A gearmotor hangs upright in a sealed tube under an underwater crawler, and this part closes the tube's lower end and lets the motor's cable out; distances are from that end. The tube is 44 mm outside, bored 38.8 mm for the first 8.5 mm and 38.2 mm up to 20 mm, with three countersunk M3 holes 6 mm in, at 30°, 150° and 270°. The motor's 26 mm tail with its encoder ends 10 mm inside. The cable must leave sideways at 90°, through a penetrator with an M10 x 1.5 stem 12 mm long and a 13 mm sealing face, because nothing may reach more than 20 mm below the tube. The sea presses with 0.3 MPa; 5 a year.

Ground clearance rules out a cable fitting on the axis, so the cap is a shallow cup with a side port. I turn it from aluminium 6061, mill one flat and hard anodise it.

The part below the tube is 16 mm high. A flat 20 mm from the axis gives the penetrator's face a level seat, and its thread runs 11 mm inward to an 18 mm chamber where the cores turn the corner. The floor under the chamber is 2.5 mm, ample for 0.3 MPa over 18 mm.

Inside the tube, a 28 mm pocket takes the motor's tail with 1 mm to spare all round and at its end. The O-ring, 35 x 2, sits 12.5 mm in, beyond the screws. Their threads are blind, so no screw hole leads from the sea to the dry side.

The model, in build123d:

```python
"""Lift cap. Takes the encoder, and lets the lead out sideways, to keep the ground clearance."""

import math
from itertools import groupby, pairwise
from typing import NamedTuple
from build123d import *

UP = (0, 0, 1)
FORE = (1, 0, 0)
FAR = (0, 1, 0)
NEAR = (0, -1, 0)
PITCH = {3: 0.5, 4: 0.7, 5: 0.8, 6: 1, 8: 1.25, 10: 1.5, 11.11: 1.27}  # 11.11 is 7/16-20 UNF
TAP_DRILL = {3: 2.5, 4: 3.3, 5: 4.2, 6: 5, 8: 6.8, 10: 8.5}
DRIVE_D = 44
SPIGOT_D = 38.1
MOUTH_L = 8.5
COLLAR_D = 38.7
DRIVE_RING = (35, 2)
CAP_SPIGOT = 17
CAP_RING_Z = 12.5
CAP_SCREW_Z = 6
LIFT_CAP_H = 16
LIFT_CAP_FLAT = 20
LIFT_CAP_CHAMBER, LIFT_CAP_POCKET = (18, -13.5), (28, 9)  # diameter, floor
PORT = 10
PORT_STEM = 12


def frame(origin, z=UP, x=None):
    """A place with its z axis along z."""
    return Location(Plane(origin, x_dir=x or (FAR if abs(Vector(z).X) > 0.99 else Vector(FORE) - Vector(z) * Vector(z).X), z_dir=z))


def polar(r, degrees, z=0):
    return (r * math.cos(math.radians(degrees)), r * math.sin(math.radians(degrees)), z)


class Drilled(NamedTuple):
    """A hole from the point at; depth is that of its full diameter."""

    at: tuple
    along: tuple
    d: float
    depth: float
    blind: bool = False
    tap: float = 0
    thread: float = 0
    sink: float = 0
    ream: bool = False

    @property
    def mouth(self):
        return frame(self.at, -Vector(self.along))

    @property
    def point(self):
        return self.d / 2 / math.tan(math.radians(59))


def plain(d, spots, along, depth, **more):
    return [Drilled(at, along, d, depth, **more) for at in spots]


def tapped(m, spots, along, thread):
    return plain(TAP_DRILL[m], spots, along, thread + 2.5 * PITCH[m], blind=True, tap=m, thread=thread)


def tapped_through(m, spots, along, depth):
    return plain(TAP_DRILL[m], spots, along, depth, tap=m, thread=depth)


def radial(kind, m, d, z, angles, depth, **more):
    return [kind(m, [polar(d / 2, a, z)], polar(-1, a), depth, **more)[0] for a in angles]


def section(*runs):
    """The half section of a round piece from runs of (diameter, z); a third number is the radius of an arc that ends there."""
    outer, inner = runs if len(runs) > 1 else (runs[0], [(0, runs[0][0][1]), (0, runs[0][-1][1])])
    with BuildSketch(Plane.XZ) as sketch:
        with BuildLine():
            for a, b in [*pairwise(outer), *pairwise(inner), (outer[0], inner[0][:2]), (outer[-1], inner[-1][:2])]:
                ends = (a[0] / 2, a[1]), (b[0] / 2, b[1])
                if len(b) > 2:
                    RadiusArc(*ends, -b[2])
                elif math.dist(*ends) > 1e-6:
                    Line(*ends)
        make_face()
    return sketch.sketch


def stepped(start, *steps, c=0.5, bore=False):
    """A run of (diameter, z) through steps of (diameter, end), with a chamfer c on each edge that stands out."""
    way, run, z = -1 if bore else 1, [], start
    for k, (d, end) in enumerate(steps):
        below, above = (way * (d - steps[j][0]) if 0 <= j < len(steps) else math.inf for j in (k - 1, k + 1))
        c0, c1 = (min(c, rise / 4) if rise > 0 and d else 0 for rise in (below, above))
        run += [(d - 2 * way * c0, z), (d, z + c0)] if c0 else [(d, z)]
        run += [(d, end - c1), (d - 2 * way * c1, end)] if c1 else [(d, end)]
        z = end
    return run


def ring_groove(ring, z):
    """(root diameter, from, to) of a groove that its O-ring fills to three quarters."""
    bore, cord = ring
    return bore, z - 0.68 * cord, z + 0.68 * cord


def groove(root, z0, z1, outside):
    revolve(section([(outside + 1, z0), (outside + 1, z1)], [(root, z0), (root, z1)]), Axis.Z, mode=Mode.SUBTRACT)


def drill(holes):
    for _, alike in groupby(holes, key=lambda hole: hole[2:]):
        alike = list(alike)
        h = alike[0]
        mouth = h.tap or h.d
        run = [(0, -h.depth - h.point), (h.d, -h.depth)] if h.blind else [(mouth, -h.depth)]
        run += [(h.d, -h.thread), (mouth, -h.thread)] if h.blind and h.tap else []
        run += [(mouth, (mouth - h.sink) / 2), (h.sink, 0)] if h.sink else [(mouth, 0)]
        with BuildPart(mode=Mode.PRIVATE) as bit:
            revolve(section(run), Axis.Z)
        with Locations(*[hole.mouth for hole in alike]):
            add(bit.part, mode=Mode.SUBTRACT)


TUBE_SCREW_ANGLES = (30, 150, 270)


def drive_spigot(length):
    """(diameter, distance from the shoulder) of what enters the tube."""
    return [(COLLAR_D, 0), (COLLAR_D, MOUTH_L - 1), (SPIGOT_D, MOUTH_L), (SPIGOT_D, length - 0.5), (SPIGOT_D - 1, length)]


CAP_GROOVE = ring_groove(DRIVE_RING, CAP_RING_Z)
CAP_HOLES = radial(tapped, 3, COLLAR_D, CAP_SCREW_Z, TUBE_SCREW_ANGLES, 4.5)
LIFT_CAP_OUT = stepped(-LIFT_CAP_H, (DRIVE_D, 0)) + drive_spigot(CAP_SPIGOT)
LIFT_CAP_IN = [(0, LIFT_CAP_CHAMBER[1]), LIFT_CAP_CHAMBER, (LIFT_CAP_CHAMBER[0], LIFT_CAP_POCKET[1]), LIFT_CAP_POCKET, (LIFT_CAP_POCKET[0], CAP_SPIGOT)]
LIFT_CAP_PORT = tapped_through(PORT, [(0, LIFT_CAP_FLAT, -LIFT_CAP_H / 2)], NEAR, PORT_STEM + 1)

with BuildPart() as cap:
    revolve(section(LIFT_CAP_OUT, [(0, -LIFT_CAP_H), *LIFT_CAP_IN]), Axis.Z)
    groove(*CAP_GROOVE, DRIVE_D)
    with Locations((0, LIFT_CAP_FLAT, 0)):
        Box(DRIVE_D, DRIVE_D, LIFT_CAP_H, align=(Align.CENTER, Align.MIN, Align.MAX), mode=Mode.SUBTRACT)
    drill(LIFT_CAP_PORT + CAP_HOLES)

result = cap.part
```
